A small spray pump, 0.38 kg, has to hang below the side rail of a drone, and this piece carries it. Take the middle of the pump's mounting face as datum. The pump has two M4 threads, 18 mm above and below that point, and stands outboard of the face. Its motor is at the bottom, so its centre of mass lies some 21 mm below the datum.

The rail's inner side lies in the same upright plane, with M4 threads 10 mm to each side at heights of 143 and 159 mm. The rail is an aluminium box of 25 × 56 mm with 3 mm walls, its middle 162 mm above the datum; it is held 232 mm ahead of the pump and 278 mm behind it. Inboard there are 30 mm to the tank. The rotors turn at up to 3,300 rpm and their blades pass at up to 110 Hz; the hanging pump must not resonate with either. Spray chemicals and water reach it. 400 a year.

Strength is no issue with 0.38 kg; stiffness is. A flat 3 mm strip 40 mm wide, with the pump's mass 164 mm below its lower screws, would swing at about 17 Hz, and the rotors would run through that at every start.

A channel of 40 × 20 × 3 mm has some 90 times the strip's stiffness: 8,060 mm⁴, so 380 N/mm at the pump's centre of mass and about 160 Hz on a rigid rail. But the rail twists, with some 665 N/mm at that point, and its 3 mm wall bends round the screws, with roughly 500 N/mm; together they leave 160 N/mm and about 104 Hz. So the hanger as drawn misses the need: the blades' passing meets the pump's swing just below full speed. The pump must hang higher: 40 mm up, on a channel of 154 mm, the same sum gives about 145 Hz. An open channel also twists more easily than it bends, so a tap test on the aircraft must show that both the swinging and the twisting mode then stay above 110 Hz.

Its flat back lies against both rail and pump, and the flanges point inboard, where 10 mm remain to the tank. It runs from 28 mm below the datum to 166 mm above, just past the upper screws.

Standard 6063 channel is sawn to 194 mm and drilled with six 4.5 mm holes in a jig, with no bending and no tool to pay for. Black anodising protects it.

CAD program (FreeCAD, mm):

```python
"""Pump hanger. A channel with its back on the rail; its flanges stiffen it against the pump's swing."""

import math
import FreeCAD as App
import Part
from FreeCAD import Vector

X = Vector(1, 0, 0)
SIDES = (1, -1)  # left, right
FRONT, REAR = -1, 1
CLEAR = {3: 3.4, 4: 4.5, 5: 5.5, 6: 6.6}  # ISO 273 medium
PIN_Y = {FRONT: -248, REAR: 218}
ARM_Z = {FRONT: 448, REAR: 386}
SPIGOT_Y = 22
CROSS_Y = {end: PIN_Y[end] + end * SPIGOT_Y for end in (FRONT, REAR)}
RAIL_SLOPE = 6
RAIL_MID = Vector(0, sum(CROSS_Y.values()) / 2, sum(ARM_Z.values()) / 2)


def rail_z(y):
    return RAIL_MID.z - (y - RAIL_MID.y) * math.tan(math.radians(RAIL_SLOPE))


PUMP_Y = -38
PUMP_Z = 257
PUMP_SCREW_Z = 18
PUMP_HANGER, PUMP_HANGER_Y, PUMP_HANGER_Z = (40, 20, 3), 10, (-19, -3)  # a channel, and its screws about the rail's middle

PUMP_HANGER_HOLES = [(s * PUMP_HANGER_Y, rail_z(PUMP_Y) + z - PUMP_Z) for s in SIDES for z in PUMP_HANGER_Z]
PUMP_HOLES = [(0, s * PUMP_SCREW_Z) for s in SIDES]
PUMP_HANGER_ENDS = (-PUMP_SCREW_Z - 10, round(rail_z(PUMP_Y) + PUMP_HANGER_Z[1] + 7 - PUMP_Z))

w, h, t = PUMP_HANGER
points = [(0, -w / 2), (0, w / 2), (-h, w / 2), (-h, w / 2 - t), (-t, w / 2 - t), (-t, t - w / 2), (-h, t - w / 2), (-h, -w / 2)]
profile = Part.makePolygon([Vector(x, y, PUMP_HANGER_ENDS[0]) for x, y in points + points[:1]])
hanger = Part.Face(profile).extrude(Vector(0, 0, PUMP_HANGER_ENDS[1] - PUMP_HANGER_ENDS[0]))
hanger = hanger.cut([Part.makeCylinder(CLEAR[4] / 2, t, Vector(0, y, z), -X) for y, z in PUMP_HOLES + PUMP_HANGER_HOLES])

result = hanger
Part.show(result)
```
